- Joins two folding blades to the top of a drone's motor.
- Datum: the motor's top face, on the rotor's axis.
- Motor: a centring head 20 mm across and 4 mm high, and four M4 threads on a 31 mm circle.
- Blades: pivots 37 mm either side of the axis. Each eye is 34 mm across and 13 mm thick. With its washers it fills a gap of 15.9 mm.
- A 4 mm plate closes the gap from above and takes the same four screws.
- Pivot bolts enter through the plate: shoulder 10 × 25 mm, then M8 × 6.
- Blades swing from parked, both to the same side, out to 90° and beyond.
- At 4,200 rpm each blade pulls outward with 5 kN. Thrust is 240 N and torque 9 N m.
- Rain and dust; 360 needed yearly.

The blades' 5 kN decides this part. Each bolt is held in the hub below the blade and in the plate above it, so the hub takes about half, 2.5 kN.

The feet under the blades are 12 mm thick. The bolt's shoulder sinks 5.1 mm into them, and the remaining 6.9 mm is threaded M8. Bearing pressure on the shoulder is 2,500/(10 × 5.1) = 49 MPa, comfortable for 7075-T6.

Between the feet a boss rises to 27.9 mm and carries the plate, which sets the 15.9 mm gap. It is 38 mm long, so its faces stand 1 mm clear of the eyes. In plan the hub is a bar 100 mm long, 32 mm wide at the screws and 26 mm at its round ends.

It is milled from bar. The 20 mm centre bore and both pivots are cut in one set-up, because an error between them would put the rotor out of balance.

The model, in build123d:

```python
"""Propeller hub."""

import math
from build123d import *

CLEAR = {2: 2.4, 3: 3.4, 4: 4.5, 5: 5.5, 6: 6.6}
LEAD = 0.5
SHAFT_HEAD_D = 20
PIVOT_Y, PROP_PCD, PROP_W, PROP_END_R, PROP_BOSS = 37, 31, 32, 13, 19
PROP_FOOT = 12
ROOT_T = 13
WASHER_T = 1
WAVE_T = 0.9
PROP_PLATE_T = 4
PROP_GAP = ROOT_T + 2 * WASHER_T + WAVE_T       # a soft wave washer gives the pivot its light friction
BOLT_D = 10
BOLT_SHOULDER = 25
BOLT_M = 8
UP = (0, 0, 1)
DOWN = (0, 0, -1)
UNDER = (Align.CENTER, Align.CENTER, Align.MAX)
CUT = Mode.SUBTRACT


def polar(r, degrees):
    return r * math.cos(math.radians(degrees)), r * math.sin(math.radians(degrees))


def circle_of(r, count, first=0):
    return [polar(r, first + 360 * k / count) for k in range(count)]


def level(points, z):
    return [(x, y, z) for x, y in points]


def profile(points, plane=Plane.XY):
    """A closed outline. (u, v) is a corner, (u, v, r) a rounded corner and (u, v, "arc") the middle of an arc."""
    spots, nodes = [Vector(p[0], p[1]) for p in points], []
    for k, (p, here) in enumerate(zip(points, spots)):
        if len(p) == 2 or p[2] == "arc":
            nodes.append((here, len(p) == 3))
            continue
        back, ahead = (spots[k - 1] - here).normalized(), (spots[(k + 1) % len(spots)] - here).normalized()
        half = math.acos(back.dot(ahead)) / 2
        run, sink = p[2] / math.tan(half), p[2] / math.sin(half) - p[2]
        nodes += [(here + back * run, False), (here + (back + ahead).normalized() * sink, True), (here + ahead * run, False)]
    with BuildSketch(plane) as sketch:
        with BuildLine():
            for k, (here, middle) in enumerate(nodes):
                ahead, ahead_middle = nodes[(k + 1) % len(nodes)]
                if middle:
                    ThreePointArc(nodes[k - 1][0], here, ahead)
                elif not ahead_middle and (ahead - here).length > 1e-6:
                    Line(here, ahead)
        make_face()
    return sketch.sketch


def block(xs, ys, zs, r=0, mode=Mode.ADD):
    """A box between the given limits, its upright edges rounded by r."""
    corners = [(xs[0], ys[0]), (xs[1], ys[0]), (xs[1], ys[1]), (xs[0], ys[1])]
    extrude(profile([(*c, r) if r else c for c in corners], Plane.XY.offset(zs[0])), zs[1] - zs[0], dir=UP, mode=mode)


def span(width, middle=0):
    return middle - width / 2, middle + width / 2


def at(point, way=DOWN):
    """The place of a screw or a drill at point, heading that way."""
    return Plane(point, z_dir=-Vector(way)).location


def holes(d, depth, points, way=DOWN, point=False, lead=0):
    """Holes from the points; a blind one ends in the 140 degree point of its drill."""
    places = [at(p, way) for p in points]
    with Locations(*places):
        Cylinder(d / 2, depth, align=UNDER, mode=CUT)
        if lead:
            Cone(d / 2, d / 2 + lead, lead, align=UNDER, mode=CUT)
    if point:
        with Locations(*[p * Pos(0, 0, -depth) for p in places]):
            Cone(0, d / 2, d / 2 * math.tan(math.radians(20)), align=UNDER, mode=CUT)


PROP_SCREWS = circle_of(PROP_PCD / 2, 4, 45)
PIVOTS = [(0, PIVOT_Y), (0, -PIVOT_Y)]


def hub_bar(z):
    waist = [(PROP_W / 2, PROP_BOSS - 4, 10), (PROP_END_R - 1, PROP_BOSS + 6, 10), (PROP_END_R, PIVOT_Y)]
    end = waist + [(0, PIVOT_Y + PROP_END_R, "arc")] + [(-p[0], *p[1:]) for p in reversed(waist)]
    return profile(end + [(-p[0], -p[1], *p[2:]) for p in end], Plane.XY.offset(z))


top, seat = PROP_FOOT + PROP_GAP, PROP_FOOT + PROP_GAP + PROP_PLATE_T - BOLT_SHOULDER
with BuildPart() as hub:
    extrude(hub_bar(0), top, dir=UP)
    for y in (-1, 1):
        block(span(2 * PROP_W), sorted((y * PROP_BOSS, y * 2 * PIVOT_Y)), (PROP_FOOT, top), mode=CUT)
    holes(SHAFT_HEAD_D, top, [(0, 0, 0)], UP, lead=LEAD)
    holes(CLEAR[4], top, level(PROP_SCREWS, top))
    holes(BOLT_D, PROP_FOOT - seat, level(PIVOTS, PROP_FOOT))
    holes(BOLT_M, PROP_FOOT, level(PIVOTS, PROP_FOOT))

result = hub.part
```
